When a 7.5 kg humanoid robot topples forward or backward, two guards, one beside each flank, must land first and absorb 28 J between them without permanent bend. Design one; six are needed a year.

Seen from the side, with the hip axis as datum, its ends are held in clamps that rock freely on pivots 42 mm ahead and 110 up, and 62 mm behind and 148 up. The clamps will be bored to suit. A 3 mm cross pin holds each end 17 mm from its pivot. The guard must pass over a shoulder bracket that reaches 298 mm up. The chest stands 78 mm ahead, and a carrying grip 88 mm behind; neither may touch the floor. Stay within 200 mm ahead and behind.

The guard is a spring, so what counts is stress squared over modulus. Hardened steel at 1400 MPa stores about twelve times what 6061 aluminium does at its yield of 240. I take seamless 42CrMo4 tube, 10 x 1 mm, tempered to 49 HRC, where it yields at about 1500 MPa.

One tube runs from the front pivot round the chest, over the shoulder at 317 mm, and down behind the back. Its five bends lie in one plane with a 50 mm centreline radius, so one bending die serves. My estimate for the pair is 28 J in 46 mm forward and 39 mm backward, at under 1400 MPa. That margin is thin and needs a drop test.

One need is missed: with the head bowed 45° to watch a ball, its webcam reaches 162 mm ahead, past the guard's 149 with its rubber hose, and lands first. Bowed fully it reaches 201 mm, so no guard within the 200 mm can cover it. The controller must raise the head as soon as the robot tips; with the servos cut off it can't, and the webcam may break.

The 3 mm pin holes weaken the tube, but the rocking clamps keep bending low there. Bending and drilling come first, while the steel is soft; then it is quenched on a former and tempered.

CAD program (FreeCAD, mm):

```python
"""Guard hoop. One tube is front hoop and rear guard: seamless 42CrMo4, hardened and tempered to 49 HRC, at which it yields at about 1500 MPa.
The pair takes a whole topple, with its sag, at under 1400 MPa: 28 J forward in 46 of the 65 before the chest, 28 J backward in 39 of 78.
The webcam on the robot's head, 57 ahead and up to 494 up, clears the floor with the head level or raised; a lowered head can strike it.
X runs backward and Y up from the hip axis; the tube's centreline lies on z = 0."""

import math
import FreeCAD as App
import Part
from FreeCAD import Vector

Z = Vector(0, 0, 1)
HOOP_TOP = 317
HOOP_R = 50
TUBE_D, TUBE_WALL = 10, 1  # a rubber hose, 12 outside, goes over the tube
HOOP_ENDS = {-1: ((-42, 110), (-146, 176), (-130, HOOP_TOP)), 1: ((62, 148), (148, 136), (168, 254), (38, HOOP_TOP))}
TUBE_START = 7.5
PIN_AT = 17
PIN_D = 3


def bore(shape, points, way, d, depth):
    """Holes that start at the points, on faces that look along way."""
    return shape.cut([Part.makeCylinder(d / 2, depth, p, way * -1) for p in points])


def clamp_place(way):
    """In the guard's plane: the pivot of the hoop's back (1) or front (-1) end; its y runs along the tube."""
    pivot, nose, *_ = HOOP_ENDS[way]
    angle = -math.degrees(math.atan2(nose[0] - pivot[0], nose[1] - pivot[1]))
    return App.Placement(Vector(pivot[0], pivot[1], 0), App.Rotation(Z, angle))


def fillet_polyline(points, radius):
    """A wire through the points, with its corners rounded."""
    edges = []
    start = points[0]
    for before, corner, after in zip(points, points[1:], points[2:]):
        a = (before - corner).normalize()
        b = (after - corner).normalize()
        half = a.getAngle(b) / 2
        setback = radius / math.tan(half)
        middle = corner + (a + b).normalize() * (radius / math.sin(half) - radius)
        arc_start, arc_end = corner + a * setback, corner + b * setback
        edges.append(Part.LineSegment(start, arc_start).toShape())
        edges.append(Part.Arc(arc_start, middle, arc_end).toShape())
        start = arc_end
    edges.append(Part.LineSegment(start, points[-1]).toShape())
    return Part.Wire(edges)


def hoop_line(start):
    """From so far along the front leg to so far along the back one."""
    front, back = (
        [clamp_place(way).multVec(Vector(0, start, 0)), *[Vector(x, y, 0) for x, y in corners]]
        for way, (_, *corners) in HOOP_ENDS.items()
    )
    return fillet_polyline([*front, *reversed(back)], HOOP_R)


def rod(path, start, direction, radius):
    """A round solid along the path."""
    profile = Part.Wire([Part.makeCircle(radius, start, direction)])
    return path.makePipeShell([profile], True, False)


path = hoop_line(TUBE_START)
place = clamp_place(-1)
start = place.multVec(Vector(0, TUBE_START, 0))
direction = place.Rotation.multVec(Vector(0, 1, 0))
hoop = rod(path, start, direction, TUBE_D / 2).cut(rod(path, start, direction, TUBE_D / 2 - TUBE_WALL))
hoop = bore(hoop, [clamp_place(way).multVec(Vector(0, PIN_AT, TUBE_D)) for way in HOOP_ENDS], Z, PIN_D, 2 * TUBE_D)

result = hoop
Part.show(result)
```
